Carry an encoder's glass code disc on the rear end of a motor shaft, at up to 3000 rpm, so that the disc's track can be centred to a few microns. The shaft ends in a ground nose, 9.99 mm across and 7 long, above a shoulder 16 mm across that serves as datum, with an M4 thread 11 mm deep in its end. The disc has a 14 mm bore, is 1 mm thick and must lie with its underside 12 mm above the shoulder; fixed emitter holders leave a circle of 26 mm free below it, but up to 1.5 mm above the shoulder their carrier leaves only a 17 mm bore, a circuit board with a 9 mm hole lies 15 mm up, and the motor's electronics can store any angle between disc and shaft, and average two opposite read heads, so that the disc's run-out drops out of the reading. 20,000 are needed each year.

A small round part that must run true is turned from bar, here 6061-T6.

The 10 mm bore fits the nose with 0.01 mm of play and is 7.5 mm deep, so the hub seats on the shoulder and not on the nose's end. An M4 x 12 screw through the middle clamps it, with 9 mm in the thread. Its head sits in a 3 mm counterbore and ends 14 mm up, 1 mm short of the board. There is no key, since the angle is stored electronically.

The disc lies on a ledge 22 mm across, 12 mm up, backed by a flange 2 mm thick. This stays inside the 26 mm circle. Below the flange the hub is 16 mm across, which clears the carrier's bore by 0.5 mm all round. The spigot above it is 13.8 mm, 0.2 less than the disc's bore. A turned fit could not centre the track to microns; this play lets it be set under a microscope before the adhesive cures, to within 0.003 mm of the hub's bore. The play on the nose can shift the hub by another 0.005 mm, so on the shaft the track may lie 0.008 mm off centre; the mean of the two read heads cancels that.

CAD program (build123d, mm):

```python
"""Disc hub."""

from build123d import *

DISC_AT = 139
LEAD_IN = 0.5
THREADS = {2.5: (0.45, 2.05, 2.9), 3: (0.5, 2.5, 3.4), 4: (0.7, 3.3, 4.5), 5: (0.8, 4.2, 5.5),
           8: (1.25, 6.8, 9), 10: (1.5, 8.5, 11), 12: (1.75, 10.2, 13.5)}
TAIL_D = 16
TAIL_END = 127
NOSE_D = 10
NOSE_END = 134
DISC = (14, 39, 1)
DISC_PLAY = 0.2  # room to centre its track on the hub's bore, to 0.003 under a microscope, before the glue is cured
HUB_D = DISC[0] - DISC_PLAY
HUB_FLANGE = (22, 2)
HUB_L = DISC_AT + DISC[2] - TAIL_END
HUB_SEAT = 10  # under the centre screw's head


def outline(corners):
    """A face through corners (x, y) or (x, y, radius)."""
    with BuildSketch() as face:
        Polygon(*[c[:2] for c in corners], align=None)
        for x, y, radius in (c for c in corners if len(c) == 3):
            fillet(face.vertices().sort_by_distance((x, y, 0))[0], radius)
    return face.sketch


def half_section(corners):
    """What is revolved about z, through corners (diameter, z) or (diameter, z, radius)."""
    return Plane.XZ * outline([(c[0] / 2, *c[1:]) for c in corners])


def within(profile):
    """The half section between a turned outline and the axis."""
    return half_section([(0, profile[0][1]), *profile, (0, profile[-1][1])])


HUB_LEDGE = DISC_AT - TAIL_END  # the disc lies on it
HUB_OUTSIDE = [(HUB_D - 0.6, HUB_L), (HUB_D, HUB_L - 0.3), (HUB_D, HUB_LEDGE), (HUB_FLANGE[0], HUB_LEDGE),
               (HUB_FLANGE[0], HUB_LEDGE - HUB_FLANGE[1]), (TAIL_D, HUB_LEDGE - HUB_FLANGE[1]), (TAIL_D, 0)]
HUB_BORE = [(NOSE_D + 2 * LEAD_IN, 0), (NOSE_D, LEAD_IN), (NOSE_D, NOSE_END - TAIL_END + 0.5)]

with BuildPart() as hub:
    revolve(within(HUB_OUTSIDE), Axis.Z)
    revolve(within(HUB_BORE), Axis.Z, mode=Mode.SUBTRACT)
    with Locations((0, 0, HUB_L)):
        CounterBoreHole(THREADS[4][2] / 2, 4, HUB_L - HUB_SEAT)

result = hub.part
```
